In the gear train of a steering servo, this wheel takes torque from a 12-tooth pinion and hands it to the pinion it sits on. The driver has module 0.3, 20 degrees and a shift of +0.5, lies at 9 mm centres, and the ratio is 4. The wheel's own pinion offers a stub 1.9 mm long with 16 ground tooth tips on a 6.83 mm circle. Heights count down from the bush face above. The driver's teeth reach from 0.1 to 2.4 mm, and another wheel's top face lies at 2.35 mm. A 6.4 mm shaft stands 10.8 mm from the axis, on the side away from the driver. Stall puts 0.5 N m through the joint and 69 N on the teeth, in grease. A year's output takes 100,000 wheels.

Four times 12 gives 48 teeth. A shift of -0.5 keeps the 9 mm centres and brings the tips down to 14.7 mm, so they pass the neighbouring shaft by 0.25 mm.

The wheel is a plain disc 1.9 mm thick, which fits between the bush and the wheel below with 0.35 mm to spare underneath. With a form factor of about 3.5, the tooth roots see 3.5 x 69 / (1.9 x 0.3) = 420 MPa. That suits case-hardened 16MnCr5, turned from bar and hobbed.

A disc this thin is simplest to harden all over. A hard toothed hole could crack at its corners when pressed, so the seat is a round 6.8 mm bore, ground after hardening. The stub's tips are 0.03 mm tight in it. Between bore and tooth roots 3.3 mm of steel takes the press load.

The model, in CadQuery:

```python
"""Third wheel. It is hardened all over, so its seat is a plain bore that is ground afterwards. z = 0 is its underside, 2 mm below the bush face, and z counts up."""

import math
import cadquery as cq


class Gear:
    def __init__(self, module, teeth, shift, thinned):
        self.module = module
        self.teeth = teeth
        self.shift = shift
        self.thinned = thinned  # thinned: taken off each tooth for backlash


PRESSURE_ANGLE = 20
WHEEL_3 = Gear(0.3, 48, -0.5, 0.03)
PINION_3 = Gear(0.4, 16, 0.5, 0.01)
WHEEL_3_T = 1.9


def pitch_d(gear):
    return gear.module * gear.teeth


def tip_d(gear):
    return gear.module * (gear.teeth + 2 + 2 * gear.shift)


def root_d(gear):
    return gear.module * (gear.teeth - 2.5 + 2 * gear.shift)


def stub_d(gear):
    """A pinion's teeth are turned down to half their height where they enter its wheel."""
    return gear.module * (gear.teeth + 2 * gear.shift)


def polar(radius, angle):
    return radius * math.cos(math.radians(angle)), radius * math.sin(math.radians(angle))


def half_tooth(gear, radius):
    """Half the angle that an involute tooth spans at that radius."""
    involute = lambda a: math.tan(a) - a
    alpha = math.radians(PRESSURE_ANGLE)
    base = pitch_d(gear) / 2 * math.cos(alpha)
    thick = gear.module * (math.pi / 2 + 2 * gear.shift * math.tan(alpha)) - gear.thinned
    return math.degrees(thick / pitch_d(gear) + involute(alpha) - involute(math.acos(min(base / radius, 1))))


def toothed(gear):
    """A spur gear's outline with a tooth on +x and round roots."""
    tip, root = tip_d(gear) / 2, root_d(gear) / 2
    foot, step = root + gear.module / 4, 360 / gear.teeth
    flank = [(r, half_tooth(gear, r)) for r in (foot, (foot + tip) / 2, tip)]
    rising, falling = [(r, -half) for r, half in flank], flank[::-1]
    corners = [*rising, (tip, 0), *falling, (root, step / 2), (foot, step - flank[0][1])]
    outline = cq.Workplane("XY").moveTo(*polar(*corners[0]))
    for tooth in range(gear.teeth):
        points = [polar(r, angle + tooth * step) for r, angle in corners]
        for k in range(1, len(points), 2):
            outline = outline.threePointArc(points[k], points[k + 1])
    return outline.close()


result = (
    toothed(WHEEL_3)
    .extrude(WHEEL_3_T)
    .faces(">Z")
    .workplane(origin=(0, 0, WHEEL_3_T))
    .hole(stub_d(PINION_3))
)
```
